Locks a spindle by dropping into an index ring. All heights are radii from the spindle's axis, in mm.
- Ring: rim at 39, gap roots at 34.5; flanks lean 15 degrees and are 4.5 apart at 36.5. Torque up to 6.2 N m.
- Liner: hardened, 8 mm bore, from 42 to 54.
- Guide bush: stops the plunger after 5 mm of lift, at 59; 5.2 mm eye further out.
- Spring: 5.3 mm inside, from 54 to 70, pushing 11 to 18 N.
- O-ring for a 5 mm stem at 72; its bore is 4.6 when free in its groove. It is slid over the stem's outer end.
- Cross pin: 2 mm, at 75.5.
- Knob: M4 thread 6.6 deep, seated at 80.
- Play at the ring decides the accuracy: 1 arc minute at most.
- Oil, some grit; 300 a year.

The arc minute goes to the fit in the liner. The piston is lapped to 0.005 mm of play and guided over 11 mm; with tilt, its nose can move about 0.005 mm each way, or 27 arc seconds.

The nose has the gap's 15 degree flanks and a 4.5 mm tip at 36.5 mm radius, 2 mm above the root, so it always seats on the flanks. At 6.2 N m it carries 164 N. With friction of 0.1 that pushes it out with 27 N, less than the spring's 11 N and the liner's 32 N of friction together.

The piece is tool steel O1, threaded and turned on a centre. Only piston and nose are induction hardened and ground.

The piston's shoulder seats the spring and ends the lift. The 5 mm stem starts with a 15 degree lead-in from 4.4 mm, smaller than the O-ring's bore, and is tumbled so that the cross hole's edge doesn't cut the ring. An M4 stud, 5.5 mm long, takes the knob.

The part in build123d (millimetres):

```python
"""Plunger; z runs outward from the nose's tip, which lies 36.5 from the spindle's axis."""

from math import radians, tan
from build123d import *

M4 = 4
M8 = 8
THREAD_RELIEF = {M4: (2.9, 1.5), M8: (6, 2.5)}  # DIN 76: diameter, width
LAPPED = 0.005
EDGE = 0.5
NOSE_D = 4.5
NOSE_ANGLE = 15
NOSE_R = 36.5
LINER_L = 12
LINER_R = 42
PISTON_D, STEM_D, STEM_STUD = 8, 5, 5.5
LEAD_D, LEAD_ANGLE = 4.4, 15  # the stem's lead-in for its O-ring, ISO 3601-2
CROSS_D = 2
CROSS_R = 75.5
KNOB_R = 80
PISTON_R = NOSE_R + (PISTON_D - LAPPED - NOSE_D) / 2 / tan(radians(NOSE_ANGLE))
LEAD_R = KNOB_R - (STEM_D - LEAD_D) / 2 / tan(radians(LEAD_ANGLE))
PISTON_TOP = BUSH_R = LINER_R + LINER_L


def half_section(*points):
    """The section of a turned piece, from (radius, z) corners."""
    with BuildSketch(Plane.XZ) as section:
        with BuildLine():
            Polyline(*points, close=True)
        make_face()
    return section.sketch


def thread_relief(size, z):
    d, width = THREAD_RELIEF[size]
    return half_section((d / 2, z), (size / 2, z), (size / 2, z + width), (d / 2, z + width))


with BuildPart() as plunger:
    revolve(Pos(0, 0, -NOSE_R) * half_section(
        (0, NOSE_R), (NOSE_D / 2, NOSE_R), ((PISTON_D - LAPPED) / 2, PISTON_R),
        ((PISTON_D - LAPPED) / 2, PISTON_TOP), (STEM_D / 2, PISTON_TOP), (STEM_D / 2, LEAD_R), (LEAD_D / 2, KNOB_R),
        (M4 / 2, KNOB_R), (M4 / 2, KNOB_R + STEM_STUD), (0, KNOB_R + STEM_STUD)), Axis.Z)
    chamfer(plunger.edges().filter_by(GeomType.CIRCLE).sort_by(Axis.Z)[-1], EDGE)
    revolve(thread_relief(M4, KNOB_R - NOSE_R), Axis.Z, mode=Mode.SUBTRACT)
    with Locations(Pos(0, 0, CROSS_R - NOSE_R) * Rot(0, 90, 0)):
        Hole(CROSS_D / 2)  # H12, for a spring pin

result = plunger.part
```
